- The user turns this ring to focus one eyepiece of a microscope to his own eye.
- Datum: the middle of a groove round the fixed eyepiece tube, z = 0 along its axis.
- Tube: 35.9 mm across from z = -5 to 5; the groove is 2.1 mm wide and 33.6 mm at its floor. The ring must turn here without moving along.
- Eyepiece sleeve: male thread 35 mm x 2 mm pitch, z = 8.5 to 15.5 at mid travel. It cannot turn and must move 3 mm each way. A 35 mm collar on it starts at z = 18.5 at mid travel.
- Eyepiece shoulder: down to z = 19.5 at its lowest.
- The other eye's ring comes to 44 mm between axes: at most 43 mm across.
- Turned with finger tips; must stay where set.
- 6,000 a year.

Three M2 set screws run in the tube's groove, so the ring turns but cannot climb, and the sleeve has to move instead. Three millimetres at 2 mm pitch is one and a half turns each way.

The ring is turned from 6061, threaded, and anodised black. Its 36 mm bore leaves 0.1 mm on the tube, which damping grease fills to hold the setting. The female thread is 7 mm long and keeps at least 3.5 mm of engagement at the end of travel. Above it the bore opens to 35.4 mm, because the sleeve's collar sinks in there.

At 40.4 mm across, the two rings pass each other with about 4 mm between them. Twenty-four flutes, 0.8 mm deep, give grip. The screws sit on lands between them, where the wall is 2.2 mm. Under the flutes it is 1.4 mm and at the foot 1 mm. That thin foot is the part's weak spot if the instrument is dropped.

CAD program (OpenSCAD, mm):

```openscad
// Diopter ring. Damping grease in its bore and thread holds the setting.
//
// The middle of the tube's groove, the brief's z = 0, is at z = 15.5 here.

$fn = 96;

RING_SCREW_Z = 15.5;
RING_FOOT = 10.5;
RING_BORE = 36;
RING_SCREW = 2;  // M2, tapped through the wall
RING_SCREW_ANGLES = [90, 210, 330];  // their screws run free in the tube's groove
RING_FLUTES = [24, 4, 21.4];  // count, cutter and its distance from the axis

count = RING_FLUTES[0];
d = RING_FLUTES[1];
r = RING_FLUTES[2];
bore = RING_BORE / 2;
foot = RING_FOOT;
edge = 0.3;  // chamfer of the square edges

// (radius, z) corners, listed anticlockwise
outline = [
    [bore, foot + edge],
    [bore + edge, foot],
    [19, foot],
    [20.2, foot + 2],
    [20.2, 29.5 - edge],
    [20.2 - edge, 29.5],
    [19.2, 29.5],
    [19.2, 33 - edge],
    [19.2 - edge, 33],
    [17.7 + edge, 33],
    [17.7, 33 - edge],
    [17.7, 30.5],
    [17.5, 30.5],
    [17.5, 23.5],
    [bore, 23.5],
];

// Round grooves all round
module flutes() {
    for (i = [0 : count - 1])
        rotate([0, 0, (i + 0.5) * 360 / count])
            translate([r, 0, foot - 0.5])
                cylinder(d = d, h = 30 - (foot - 0.5));
}

// Radial screw holes
module screw_holes() {
    for (angle = RING_SCREW_ANGLES)
        rotate([0, 0, angle])
            translate([0, 0, RING_SCREW_Z])
                rotate([0, 90, 0])
                    cylinder(d = RING_SCREW, h = 21);
}

difference() {
    rotate_extrude($fn = 240) polygon(outline);
    flutes();
    screw_holes();
}
```
